- Job: the core of a soft feed roller that carries planed timber out of a moulder.
- Tyre: polyurethane, 86 mm inside, 120 mm outside and 50 mm wide, cast onto this part.
- Shaft: 29.96 mm, with a key 8 mm wide that stands 3 mm proud. It carries two of these rollers side by side. The key's round end starts 7.5 mm behind the outer roller's front face, and its straight sides 4 mm farther on.
- Front: a washer of 37 mm diameter bears 2 mm below the front face.
- The operator takes the roller off to change its place, and may need a puller after resin has crept in.
- Torque: up to 84 N m, all of it on one roller at worst. Pressure on the wood: 960 N.
- Speed: up to 53 rpm.
- 1,440 a year.

Everything outside is fixed by the tyre: a plain cylinder, 86 mm across and 50 mm wide, with square edges. I turn it from C45, since the key decides the material. At 15 mm radius, 84 N m is 5.6 kN. The key bears on 38 mm of length and 3 mm of height at worst, which gives 49 MPa.

The bore is 30 mm, a hand push on the shaft, with a broached 8 mm keyway 3.3 mm deep. A 50 mm recess, 2 mm deep, gives the washer its seat.

For removal, there are two M5 threads for a puller, straight across from each other. They lie in the floor of a ring groove between 24 and 35 mm radius, 14 mm deep, so nothing stands proud of the face. The groove also removes 0.2 kg. A button screw in each keeps the outer roller's threads clear of resin between uses; the inner roller's lie covered. One thread is not enough: it lies 29.5 mm off the axis, so a puller that pushes on the shaft's end would tip and drag the roller askew. With two, it draws along the shaft.

The hub is phosphated before the tyre is cast on.

The part in FreeCAD (millimetres):

```python
"""Roller hub."""

import FreeCAD as App
import Part
from FreeCAD import Vector

PITCH = {3: 0.5, 4: 0.7, 5: 0.8, 6: 1, 8: 1.25, 10: 1.5, 12: 1.75, 16: 2, 20: 2.5}
KEY = {14: (5, 5, 3, 2.3), **dict.fromkeys((18, 20), (6, 6, 3.5, 2.8)), **dict.fromkeys((24, 25, 28, 30), (8, 7, 4, 3.3))}  # DIN 6885: width, height, depth in shaft, in hub

ROLLER_W = 50
ROLLER_SEAT = 30
ROLLER_HUB_D = 86
ROLLER_GROOVE = (24, 35)
ROLLER_GROOVE_DEPTH = 14
HUB_SCREW_D = 5
HUB_SCREW_LENGTH = 10
HUB_SCREW_PLACES = [Vector(side * sum(ROLLER_GROOVE) / 2, 0, ROLLER_GROOVE_DEPTH) for side in (-1, 1)]  # keep the threads for a puller clean; two, so that it draws straight


def bore(d, span):
    return Part.makeCylinder(d / 2, span[1] - span[0], Vector(0, 0, span[0]))


def tapped(d, length, place):
    return Part.makeCylinder(d / 2, length + 2 * PITCH[d], place)


def keyway(d, span):
    width, in_hub = KEY[d][0], KEY[d][3]
    return Part.makeBox(d / 2 + in_hub, width, span[1] - span[0], Vector(0, -width / 2, span[0]))


def roller_centre(hub):
    inner, outer = ROLLER_GROOVE
    groove = Part.makeCylinder(outer, ROLLER_GROOVE_DEPTH).cut(Part.makeCylinder(inner, ROLLER_GROOVE_DEPTH))
    hub = hub.cut(groove)
    hub = hub.cut(bore(50, (0, 2)))
    hub = hub.cut(bore(ROLLER_SEAT, (0, ROLLER_W)))
    return hub.cut(keyway(ROLLER_SEAT, (0, ROLLER_W)))


hub = Part.makeCylinder(ROLLER_HUB_D / 2, ROLLER_W)
hub = roller_centre(hub)
for place in HUB_SCREW_PLACES:
    hub = hub.cut(tapped(HUB_SCREW_D, HUB_SCREW_LENGTH, place))

result = hub.removeSplitter()
Part.show(result)
```
